A patient hoist hangs from a small trolley that runs inside this ceiling rail. 500 a year, each 2,600 mm long. Heights count from the surface on which the load wheels run, widths from the rail's middle.

- Load wheels: 34 mm across, treads 12.5 to 22 mm out, axle ends at 24.3 mm. Each presses with up to 880 N, 1,320 N at proof. They must not lift off.
- Guide wheels: 34 mm across, lying flat at 35.2 to 44.7 mm, with 2 to 3 mm of total side play. Their studs end at 47 mm.
- The trolley's body, 16 mm wide, passes out below.
- Hangers: a plate on top and a tapped block inside, 50 wide and 8 thick, joined by M8 screws at any place along the rail. Spacing up to 810 mm; total load 2.13 kN.
- One end meets the next rail on two 5 × 40 mm dowels, 26 mm out and 40 mm up.
- At the other end, an 8 mm cross pin backs a stop, 23.5 mm from the end and 15 mm up.
- Room: 8 mm below the running surface, 87 mm above.
- Indoors; kit under 50 kg.

Two wheel tracks, a hanger track and dowel seats all run the full length, so one extruded section in 6063-T6 makes them together. It is 62 × 88 mm with 4 mm walls, sawn, drilled and powder coated.

- The lips that carry the wheels are 6 mm thick. An 880 N wheel acts 9.8 mm from the wall; spread over about 20 mm of lip, that gives 72 MPa, and 108 at proof.
- The lower slot is 21 mm, which leaves the trolley's body 2.5 mm a side.
- Two ribs do two jobs. Their undersides lie 1 mm above the load wheels and hold them down; their edges, 36.5 mm apart, steer the guide wheels.
- Above a 4 mm web, a second chamber takes the tapped blocks. Its 18 mm slot leaves 16 mm of block bearing on each side.
- Between hangers the rail bends by 2.13 kN × 810 / 4 = 431 N m, only about 17 MPa.
- The dowel holes lie in thickened spots where rib meets wall.

The model, in FreeCAD:

```python
"""Straight rail. z = 0 is its underside, 6 mm below the surface on which the load wheels run; y = 0 is the end that meets the next rail."""

import FreeCAD as App
import Part
from FreeCAD import Vector

RAIL_W, RAIL_H, RAIL_WALL, RAIL_LIP, RAIL_SLOT = 62, 88, 4, 6, 21
RAIL_ROOF, RAIL_WEB, RAIL_TOP_SLOT = 57, 4, 18
RIB_Z, RIB_T, RIB_GAP = 44.5, 7, 36.5  # ribs that hold the load wheels down and steer the guide wheels
STRAIGHT_L = 2600
SPLICE_X = 26
SPLICE_Z = 46
SPLICE_D = 5
SPLICE_L = 40
STOP_PIN_D = 8
STOP_PIN_INSET = 23.5
STOP_PIN_Z = 21


def bar(x0, x1, z0, z1):
    return Part.makeBox(x1 - x0, STRAIGHT_L, z1 - z0, Vector(x0, -STRAIGHT_L, z0))


def long_edges(shape):
    return [e for e in shape.Edges if e.Length > STRAIGHT_L - 1]


def rounded_bar(width, z0, z1, radius):
    shape = bar(-width / 2, width / 2, z0, z1)
    return shape.makeFillet(radius, long_edges(shape))


def rail_profile():
    inner = RAIL_W - 2 * RAIL_WALL
    rail = rounded_bar(RAIL_W, 0, RAIL_H, 3)
    for z0, z1 in ((RAIL_LIP, RAIL_ROOF), (RAIL_ROOF + RAIL_WEB, RAIL_H - RAIL_LIP)):
        rail = rail.cut(rounded_bar(inner, z0, z1, 1.5))
    ribs = [bar(x0, x0 + (inner - RIB_GAP) / 2, RIB_Z - RIB_T / 2, RIB_Z + RIB_T / 2)
            for x0 in (-inner / 2, RIB_GAP / 2)]
    bosses = [Part.makeCylinder(SPLICE_D / 2 + 2, STRAIGHT_L, Vector(x, 0, SPLICE_Z), Vector(0, -1, 0))
              for x in (-SPLICE_X, SPLICE_X)]
    rail = rail.multiFuse(ribs + bosses).removeSplitter()
    for width, z in ((RAIL_SLOT, 0), (RAIL_TOP_SLOT, RAIL_H)):
        rail = rail.cut(bar(-width / 2, width / 2, z - 1.5 * RAIL_LIP, z + 1.5 * RAIL_LIP))
    rail = rail.removeSplitter()
    return rail.makeFillet(1, [e for e in long_edges(rail) if abs(e.CenterOfMass.x) < RIB_GAP / 2 + 0.1])


SPLICE_DEPTH = SPLICE_L / 2 + 1

stop_pin = Part.makeCylinder(STOP_PIN_D / 2, RAIL_W,
                             Vector(-RAIL_W / 2, STOP_PIN_INSET - STRAIGHT_L, STOP_PIN_Z), Vector(1, 0, 0))
splices = [Part.makeCylinder(SPLICE_D / 2, SPLICE_DEPTH, Vector(side * SPLICE_X, 0, SPLICE_Z), Vector(0, -1, 0))
           for side in (-1, 1)]

result = rail_profile().cut([stop_pin] + splices)
Part.show(result)
```
